This part carries an M8 tap in front, plugs into a tapping chuck behind, and is driven by a ball clutch. Distances run forward from the chuck's nose.
- Chuck: 19 mm g6, reaching 22.5 mm behind the nose; ball groove root 15.8 mm, radius 2.5 mm, centred 4.1 mm from the end.
- Tap: shank 6.2 mm, square 5.0 × 8 mm.
- Drive ring: bore 19.05 mm; its 20.4 mm counterbore, floor at 9.5 mm, takes 300 N of push.
- Nine 4.763 mm balls at 6 mm, centres at radius 9.96 mm, pressed inward and free to move out 1.32 mm. They must slip, later in reverse; worst torque 20 N m.
- Release bush: 11.95 mm, its rear end resting at 14.7 mm, pressed back 2.5 mm until its flange stops at 28.2 mm. It carries three 3.5 mm grip balls, resting at 23.1 mm with centres at radius 4.69 mm, and a 1 mm wire ring, 13 mm outside, resting at 16.6 mm.
- Bush spring: 9.5 mm outside, seated at 5.7 mm.
- Clutch washer, disc springs and nut: slid over the holder from the front, up to 11.7 mm; smallest bore 19.2 mm.

The balls press hard on small areas, so the holder is 20MnCr5, turned from bar, case-hardened and ground.

A 9 degree cone grips the tap: the balls lock above a friction of tan 4.5° = 0.08, and the 2.5 mm stroke spreads them 0.40 mm. Behind it, a 55 degree ramp stops the wire ring; the 30 degree mouth and cone back close that ring on its way in.

The clutch pockets are 1.92 mm deep and the track between them 0.6 mm, which gives the 1.32 mm climb. The ramps are 40 degrees forward and 45 in reverse. The groove radius of 2.5 mm suits a 5 mm ball mill and hugs the balls.

A 7.3 mm countersink leads the tap into the square, which is 5.15 mm wide. The 5.3 mm pilot leaves the broach only the corners to cut, and it opens into an 11 mm rear bore. The 20.2 mm collar takes push on 35 mm², or 8.5 MPa.

The model, in CadQuery:

```python
"""Tap holder. Z runs back from its front end; the chuck's nose is at Z = 28.2."""

from math import atan2, cos, degrees, radians, sin, sqrt, tan
import cadquery as cq

TAP_SQUARE = 5.0
SQUARE_PLAY = 0.15
EDGE = 0.3
CHAMFER = 0.4
RELIEF_DEPTH = 0.2
CASING_L = 26
CASING_Z = 7
LIP_T = 2
SEAT_D = 31.5
RING_T = 8.5
COUNTERBORE_L = 1
BALL_HOLE_D, RADIAL_HOLE_Z = 4.85, 4.5  # the drive ring's ball holes: their diameter, and their distance from its front face
SHANK_D, SHANK_L, REAR_BORE = 18.99, 22.5, 11
RIM_D, RIM_R = 18.7, 0.8
GROOVE_D, GROOVE_R, GROOVE_FROM_END, GROOVE_FLANK, FLANK_R = 15.8, 2.5, 4.1, 40, 1.5
COLLAR_D, COLLAR_T, COLLAR_PLAY, COLLAR_RELIEF_W = 20.2, 1.2, 0.1, 1
GUIDE_D, MOUTH_L, GUIDE_L = 12, 2.2, 11
MOUTH_D, LEAD_ANGLE = 13.6, 30  # the mouth and the back of the cone close the snap ring on its way in
CONE_L, CONE_ANGLE, CONE_LAND = 5.5, 9, 1
RECESS_D, RECESS_L, SPRING_SEAT_D = 13, 5.5, 10
EXIT_ANGLE = 55  # the snap ring stops on this ramp; prising the flange with about 150 N draws the bush out for cleaning
SQUARE_L, SQUARE_R, PILOT_D, SQUARE_LEAD_D = 9, 0.5, 5.3, 7.3  # the countersink leads the tap's square in
BALLS, BALL_D, PAIR_ANGLE = 9, 4.763, 45  # balls of 3/16 inch
TRACK_DEPTH, TRACK_R = 0.6, 2.5  # the groove hugs the balls, in the pockets too
RAMP_ANGLE, REVERSE_ANGLE, CREST_R = 40, 45, 0.7  # a pocket's flanks, and their blend into the track
FLANGE_T = 2.3
BUSH_L = 18.3
STROKE = 2.5
SPRING_L = 9
HOLDER_Z = FLANGE_T + STROKE
RING_Z = CASING_Z + CASING_L - LIP_T - RING_T
DRIVE_BALL_Z = RING_Z + RADIAL_HOLE_Z
HOLDER_L = CASING_Z + CASING_L + SHANK_L - HOLDER_Z
SHOULDER_Z = RING_Z + COUNTERBORE_L - COLLAR_PLAY - HOLDER_Z
TRACK_Z = DRIVE_BALL_Z - HOLDER_Z
SQUARE_Z = BUSH_L + SPRING_L - HOLDER_Z
CONE_D = GUIDE_D + 2 * CONE_L * tan(radians(CONE_ANGLE))
CONE_Z = MOUTH_L + CONE_L
LEAD_Z = (MOUTH_D - GUIDE_D) / 2 / tan(radians(LEAD_ANGLE))
BACK_Z = CONE_Z + CONE_LAND + (CONE_D - GUIDE_D) / 2 / tan(radians(LEAD_ANGLE))
EXIT_Z = GUIDE_L + (RECESS_D - GUIDE_D) / 2 / tan(radians(EXIT_ANGLE))
PRESSURE_BALL_R = (SEAT_D - BALL_HOLE_D) / 2
DRIVE_BALL_R = PRESSURE_BALL_R - BALL_D * cos(radians(PAIR_ANGLE))
POCKET_DEPTH = SHANK_D / 2 + BALL_D / 2 - DRIVE_BALL_R
POCKET_R = SHANK_D / 2 - POCKET_DEPTH + TRACK_R  # from the axis to the centre of a pocket's seat
TRACK_FLOOR_R = SHANK_D / 2 - TRACK_DEPTH
UP = cq.Vector(0, 0, 1)


def polar(r, angle):
    return cq.Vector(r * cos(radians(angle)), r * sin(radians(angle)), 0)


def shank():
    """The turned outside, with the groove for the chuck's balls, its flank and the rounded rim at the end."""
    r = SHANK_D / 2
    centre = cq.Vector(GROOVE_D / 2 + GROOVE_R, HOLDER_L - GROOVE_FROM_END, 0)
    root = centre - polar(GROOVE_R, GROOVE_FLANK)
    flank_z = root.y - (r - root.x) / tan(radians(GROOVE_FLANK))
    flank = cq.Vector(r - FLANK_R, flank_z - FLANK_R * tan(radians(GROOVE_FLANK / 2)), 0)
    rim_x = RIM_D / 2 - RIM_R
    rim = cq.Vector(rim_x, centre.y + sqrt((GROOVE_R + RIM_R) ** 2 - (centre.x - rim_x) ** 2), 0)
    flank_end = flank + polar(FLANK_R, GROOVE_FLANK)
    groove_end = centre + (rim - centre) * (GROOVE_R / (GROOVE_R + RIM_R))
    return (
        cq.Workplane("XZ")
        .polyline([
            (0, 0), (r - CHAMFER, 0), (r, CHAMFER),
            (r, SHOULDER_Z - COLLAR_T), (COLLAR_D / 2, SHOULDER_Z - COLLAR_T), (COLLAR_D / 2, SHOULDER_Z),
            (r - RELIEF_DEPTH, SHOULDER_Z), (r - RELIEF_DEPTH, SHOULDER_Z + COLLAR_RELIEF_W),
            (r, SHOULDER_Z + COLLAR_RELIEF_W),
        ])
        .lineTo(r, flank.y)
        .tangentArcPoint((flank_end.x, flank_end.y), relative=False)
        .lineTo(root.x, root.y)
        .threePointArc((GROOVE_D / 2, centre.y), (groove_end.x, groove_end.y))
        .tangentArcPoint((RIM_D / 2, rim.y), relative=False)
        .lineTo(RIM_D / 2, HOLDER_L - RIM_R)
        .tangentArcPoint((rim_x, HOLDER_L), relative=False)
        .lineTo(0, HOLDER_L)
        .close()
        .revolve()
    )


def crest(angle, side):
    """The blend of a pocket's flank into the track, from the flank: its start, middle and end.

    The flank leaves the seat at this angle, to this side."""
    height = POCKET_R * cos(radians(angle)) + TRACK_R + CREST_R
    reach = sqrt((TRACK_FLOOR_R - CREST_R) ** 2 - height**2)
    centre = polar(height, angle) + polar(reach, angle + side * 90)
    start, end = angle - 180, degrees(atan2(centre.y, centre.x))
    return [centre + polar(CREST_R, a) for a in (start, (start + end) / 2, end)]


def track_floor():
    """The floor of the ball track: each pocket has a ramp that right-hand tapping climbs, and a steeper one for reverse."""
    pitch = 360 / BALLS
    ramp, reverse = crest(180 + RAMP_ANGLE, 1), crest(180 - REVERSE_ANGLE, -1)
    seat = [cq.Vector(POCKET_R, 0, 0) + polar(TRACK_R, a) for a in (180 + RAMP_ANGLE, 180, 180 - REVERSE_ANGLE)]
    next_ramp = polar(TRACK_FLOOR_R, pitch + degrees(atan2(ramp[2].y, ramp[2].x)))
    pocket = [
        cq.Edge.makeThreePointArc(ramp[2], ramp[1], ramp[0]),
        cq.Edge.makeLine(ramp[0], seat[0]),
        cq.Edge.makeThreePointArc(*seat),
        cq.Edge.makeLine(seat[2], reverse[0]),
        cq.Edge.makeThreePointArc(*reverse),
        cq.Edge.makeThreePointArc(reverse[2], polar(TRACK_FLOOR_R, pitch / 2), next_ramp),
    ]
    return cq.Wire.assembleEdges(
        [edge.rotate(cq.Vector(0, 0, 0), UP, i * pitch) for i in range(BALLS) for edge in pocket]
    )


def ball_track():
    """The round groove that follows that floor."""
    path = track_floor()
    start = path.startPoint()
    depth = POCKET_DEPTH + EDGE / 2
    half_width = sqrt(TRACK_R**2 - (depth - TRACK_R) ** 2)
    return (
        cq.Workplane(cq.Plane(origin=start, xDir=start, normal=UP.cross(start)))
        .moveTo(depth, -half_width)
        .threePointArc((0, 0), (depth, half_width))
        .close()
        .sweep(path, transition="transformed")
        .translate((0, 0, TRACK_Z))
    )


guide, cone, recess, seat, pilot, rear = (d / 2 for d in (GUIDE_D, CONE_D, RECESS_D, SPRING_SEAT_D, PILOT_D, REAR_BORE))
lead = SQUARE_LEAD_D / 2
bore = (
    cq.Workplane("XZ")
    .polyline([
        (0, 0), (MOUTH_D / 2, 0), (guide, LEAD_Z),
        (guide, MOUTH_L), (cone, CONE_Z), (cone, CONE_Z + CONE_LAND), (guide, BACK_Z),  # locking cone
        (guide, GUIDE_L), (recess, EXIT_Z), (recess, GUIDE_L + RECESS_L),  # the snap ring slides in this recess
        (seat, GUIDE_L + RECESS_L), (seat, SQUARE_Z), (lead, SQUARE_Z), (pilot, SQUARE_Z + lead - pilot),  # spring seat
        (pilot, SQUARE_Z + SQUARE_L), (rear, SQUARE_Z + SQUARE_L),
        (rear, HOLDER_L - CHAMFER), (rear + CHAMFER, HOLDER_L), (0, HOLDER_L),
    ])
    .close()
    .revolve()
)
square = (  # drives the tap's square
    cq.Workplane("XY", origin=(0, 0, SQUARE_Z))
    .rect(TAP_SQUARE + SQUARE_PLAY, TAP_SQUARE + SQUARE_PLAY)
    .extrude(SQUARE_L)
    .edges("|Z")
    .fillet(SQUARE_R)
)

result = shank().cut(bore).cut(square).cut(ball_track())
```
